A 42-circuit panelboard has a neutral bar at each side. One conductor joins them and carries the incoming neutral's lug. Datum: its middle, level with the underside of its ends; x across, y up.

- Rests at height 0 on moulded bosses at x = ±104.5 and ±153, bored for 4.2 mm screws.
- Neutral bars, 11 mm wide, stand on it at x = ±142, each with a 10-32 screw. Their far ends rest at height 3.
- The lug, 20 mm wide, covers y = -9 to 31 at x = -120. Its 1/4-20 bolt is at y = 0; a blind hole, 5.2 mm wide and 2 deep, is at y = 20. Wire clamping must not turn it.
- Between the sides it crosses live bars with tops at height 1. Barriers at x = ±28 and ±84 have notches 21.6 mm wide, floors at height 17. A 0.5 mm insulating sleeve is added there.
- 100 A continuous, indoors.
- 4,000 a year.

The strap must carry 100 A over live bars and land level with two bar supports. Copper does this in 19 x 3 mm: 100 / 57 = 1.75 A/mm2, and 100 / 43.5 = 2.3 A/mm2 beside a 4.5 mm screw hole. The 3 mm thickness also brings the neutral bars level with their far rests.

It is stamped from strip, then given four brake bends. The raised span's underside is at 17.5 mm, which leaves 0.5 mm for the sleeve above the notch floors and 16.5 mm of height over the live bars. The legs stand at x = ±94, so the span is still flat where it passes the outer barriers.

An ear 18 mm wide runs out to y = 28.5 under the lug. A half-sheared peg on it, 5 mm across and 1.5 high, enters the lug's blind hole and stops it turning. Holes of 8.75 and 6.35 mm take self-clinching steel nuts, because 3 mm of soft copper would give a 1/4-20 bolt only 2.4 turns. Tin protects the joints.

The part in build123d (millimetres):

```python
"""Neutral strap. Ties both neutral bars over the phase bars, and carries the neutral lug. Origin: middle, level with its ends' underside."""

import math
from build123d import *

CLEAR_8 = 4.5
BOX_D = 146
BAR_T = 3
LUG_BODY = 22
LUG_TANG = 18
PEG_D = 5
PEG_H = 1.5
PEG_OFF = (LUG_TANG + LUG_BODY) / 2
STRAP_W = 19
STRAP_LOW = 14
STRAP_HIGH = 31.5
STRAP_CRANK = 94
STRAP_END = 160
STRAP_SCREW_XS = (104.5, 153)  # each end is screwed down on both sides of its lug and terminal bar
STRAP_EAR_W, STRAP_EAR_END, STRAP_EAR_R = 18, 28.5, 1.5  # under the neutral lug, with its peg
NEUTRAL_X = 142
NEUTRAL_LUG_X = -120
CLINCH_HOLE = 8.75
CLINCH_HOLE_10 = 6.35


def traced(start, heading, moves):
    """Places and headings along a line of flats (a length) and bends (angle to the left, radius): a list for each move."""
    here, steps = Vector(start), []
    for move in moves:
        ahead = Vector(1, 0).rotate(Axis.Z, heading)
        if isinstance(move, tuple):
            angle, radius = move
            centre = here + ahead.rotate(Axis.Z, math.copysign(90, angle)) * radius
            steps.append([(centre + (here - centre).rotate(Axis.Z, a), heading + a) for a in (0, angle / 2, angle)])
        else:
            steps.append([(here, heading), (here + ahead * move, heading)])
        here, heading = steps[-1][-1]
    return steps


def formed(start, heading, moves, t):
    """Section of sheet t whose middle line makes these moves."""
    steps = [[[p + Vector(0, side * t / 2).rotate(Axis.Z, h) for p, h in step] for side in (1, -1)] for step in traced(start, heading, moves)]
    with BuildSketch() as section:
        with BuildLine():
            for left, right in steps:
                for points in (left, right):
                    Line(*points) if len(points) == 2 else ThreePointArc(*points)
            Line(steps[0][0][0], steps[0][1][0])
            Line(steps[-1][0][-1], steps[-1][1][-1])
        make_face()
    return section.sketch


def folded(corners, t):
    """Section of sheet t whose middle line runs through the corners, each bent at an inner radius of t."""
    radius = 1.5 * t
    legs = [Vector(b) - Vector(a) for a, b in zip(corners, corners[1:])]
    headings = [math.degrees(math.atan2(leg.Y, leg.X)) for leg in legs]
    turns = [(b - a + 180) % 360 - 180 for a, b in zip(headings, headings[1:])]
    setbacks = [0, *(radius * math.tan(math.radians(abs(a)) / 2) for a in turns), 0]
    moves = []
    for k, leg in enumerate(legs):
        moves += [leg.length - setbacks[k] - setbacks[k + 1], *((a, radius) for a in turns[k:k + 1])]
    return formed(corners[0], headings[0], moves, t)


def both_sides(half):
    """A symmetric middle line from its right half."""
    return [(-x, z) for x, z in reversed(half)] + list(half)


def discs(d, places):
    with BuildSketch() as sketch:
        with Locations(*places):
            Circle(d / 2)
    return sketch.sketch


def along_y(section, y0, y1, mode=Mode.ADD):
    extrude(Plane.XZ.offset(-y0) * section, y1 - y0, dir=(0, 1, 0), mode=mode)


def along_z(sketch, z0, z1, mode=Mode.ADD):
    extrude(Plane.XY.offset(z0) * sketch, z1 - z0, dir=(0, 0, 1), mode=mode)


def pierce(sketch):
    along_z(sketch, -2 * BOX_D, 2 * BOX_D, Mode.SUBTRACT)


def pair(x, y):
    return [(-x, y), (x, y)]


def lug_peg(x, y):
    """A half-sheared peg keeps a lug from turning."""
    peg = discs(PEG_D, [(x, y)])
    along_z(peg, BAR_T, BAR_T + PEG_H)
    along_z(peg, 0, PEG_H, Mode.SUBTRACT)


STRAP_LINE = both_sides([(STRAP_CRANK, STRAP_HIGH - STRAP_LOW + BAR_T / 2), (STRAP_CRANK, BAR_T / 2), (STRAP_END, BAR_T / 2)])

with BuildPart() as strap:
    along_y(folded(STRAP_LINE, BAR_T), -STRAP_W / 2, STRAP_W / 2)
    with BuildSketch(Pos(NEUTRAL_LUG_X, 0)) as ear:
        Rectangle(2 * STRAP_EAR_W, STRAP_W)
        Rectangle(STRAP_EAR_W, STRAP_EAR_END, align=(Align.CENTER, Align.MIN))
        fillet(ear.vertices().filter_by(lambda v: abs(v.X) < STRAP_EAR_W - 1), STRAP_EAR_R)
    extrude(amount=BAR_T)
    lug_peg(NEUTRAL_LUG_X, PEG_OFF)
    pierce(discs(CLINCH_HOLE, [(NEUTRAL_LUG_X, 0)]))
    pierce(discs(CLINCH_HOLE_10, pair(NEUTRAL_X, 0)))
    pierce(discs(CLEAR_8, [p for x in STRAP_SCREW_XS for p in pair(x, 0)]))

result = strap.part
```
